- Cools two power transistors that drive an ultrasonic transducer, and holds them upright on their board.
- Datum: the transistors' back face, at the board's top, midway between them.
- Transistors: insulated cases 15.5 mm wide, centred 19 mm either side, each with a 3 mm thick tab and a hole for an M3 x 8 screw 23.5 mm above the board.
- Board: 1.6 mm thick, with two holes for M3 x 8 screws from below, 22.8 mm either side and 12 mm behind the datum. The board's edge is 16.7 mm behind.
- Heat: at worst an estimated 9 W for both, for a few minutes, if the bath runs dry.
- Cooling is by rising air, without a fan. The board closes the space below, so the air comes in from the side.
- 20,000 a year.

Rising air wants upright fins, and a constant section suits extrusion: a 6063 bar is sawn to 32 mm lengths, then drilled, tapped and anodised black to radiate better.

A 4 mm base takes both transistors flat against it and gives their M3 screws 4 mm of thread. Nine fins, 1.6 mm thick at 7.6 mm pitch, leave 6 mm gaps for air, narrowing to 3.8 mm beside the bosses. The section is 62.4 mm wide and 15 mm deep, inside the board's edge.

Two fins thicken into 6 mm square bosses over the board's holes, tapped M3 for 8 mm from below. They are part of the section, so mounting needs no bracket.

The piece weighs about 40 g, or 36 J/K, so 9 W warms it by some 15 K a minute at first. It rides out a short dry run but not a long one.

The model, in CadQuery:

```python
"""Heat sink."""

import cadquery as cq

SIDES = (-1, 1)
SINK_H = 32
SINK_BASE = 4
SINK_DEPTH = 15
FIN, FIN_PITCH, BOSS, BOSS_THREAD, BOSS_DRILL = 1.6, 7.6, 6, 8, 10
FIN_YS = [FIN_PITCH * i for i in range(-4, 5)]
SINK_SCREWS = [(SINK_DEPTH - BOSS / 2, s * 3 * FIN_PITCH) for s in SIDES]
TRANSISTOR_YS = [s * 2.5 * FIN_PITCH for s in (1, -1)]
TAB_Z = 23.5

base = cq.Workplane("XY").box(
    SINK_BASE, FIN_YS[-1] - FIN_YS[0] + FIN, SINK_H, centered=(False, True, False)
)
fins = (
    cq.Workplane("XY")
    .pushPoints([(SINK_DEPTH / 2, y) for y in FIN_YS])
    .rect(SINK_DEPTH, FIN)
    .extrude(SINK_H)
)
bosses = cq.Workplane("XY").pushPoints(SINK_SCREWS).rect(BOSS, BOSS).extrude(SINK_H)

sink = (
    base.union(fins)
    .union(bosses)
    .copyWorkplane(cq.Workplane("XY"))
    .pushPoints(SINK_SCREWS)
    .circle(1.5)
    .cutBlind(BOSS_THREAD)
    .copyWorkplane(cq.Workplane("XY"))
    .pushPoints(SINK_SCREWS)
    .circle(1.25)
    .cutBlind(BOSS_DRILL)
    .copyWorkplane(cq.Workplane("YZ"))
    .pushPoints([(y, TAB_Z) for y in TRANSISTOR_YS])
    .circle(1.5)
    .cutBlind(SINK_BASE)
)

result = sink
```
